Soft facing for the lid under an exoskeleton's hand plate, which rests on the back of a patient's hand. Datum: the middle of the plate's rear edge; mm right, forward.

- The lid is flat, from −43 to 43 and from 2.7 to 81 forward.
- Its rear edge has a socket opening from 29.2 to 38.8, which reaches 4.7 forward and must stay clear.
- Flush screw heads, 4.5 mm across, lie at (−36, 10), (7, 10), (−26.5, 69) and (26.5, 69). They must be reachable with the pad in place and must not press on the skin.
- Another pad, behind this one, has its skin face 2 mm below the lid. Both should bear together.
- 30 a year, replaced when worn.

Self-adhesive foam, laser cut from sheet, gives a soft face that peels off when worn and needs no tool for 30 pieces a year.

The thickness follows from the pad behind: at 2 mm both skin faces lie level, and the hand feels no step. The pad runs from −42 to 42 and from 5 to 80 mm forward. That keeps its edges 1 mm or more inside the lid, where they are less likely to be rubbed loose, and leaves the socket's opening free. The corners have a 3 mm radius, as a sharp foam corner peels first.

Over each screw there is a 5 mm hole. A key reaches the screw without the pad coming off, and the 4.5 mm head lies 2 mm back from the skin.

CAD program (CadQuery, mm):

```python
"""Cover pad."""

import cadquery as cq

FINGER_PITCH = 26.5
COVER_PAD_T = 2
PAD_R = 3
PAD_HOLE = 5
COVER_PAD = (-42, 42, 5, 80)
HUB_SCREWS = [(-36, 10), (7, 10), (-FINGER_PITCH, 69), (FINGER_PITCH, 69)]


def pad(left, right, rear, front, thickness, screws):
    """Self-adhesive foam between a shell and the skin, from z = 0 up, with a hole over each screw."""
    foam = (
        cq.Workplane("XY")
        .center((left + right) / 2, (rear + front) / 2)
        .rect(right - left, front - rear)
        .extrude(thickness)
        .edges("|Z")
        .fillet(PAD_R)
    )
    holes = cq.Workplane("XY").pushPoints(screws).circle(PAD_HOLE / 2).extrude(thickness)
    return foam.cut(holes)


result = pad(*COVER_PAD, COVER_PAD_T, HUB_SCREWS)
```
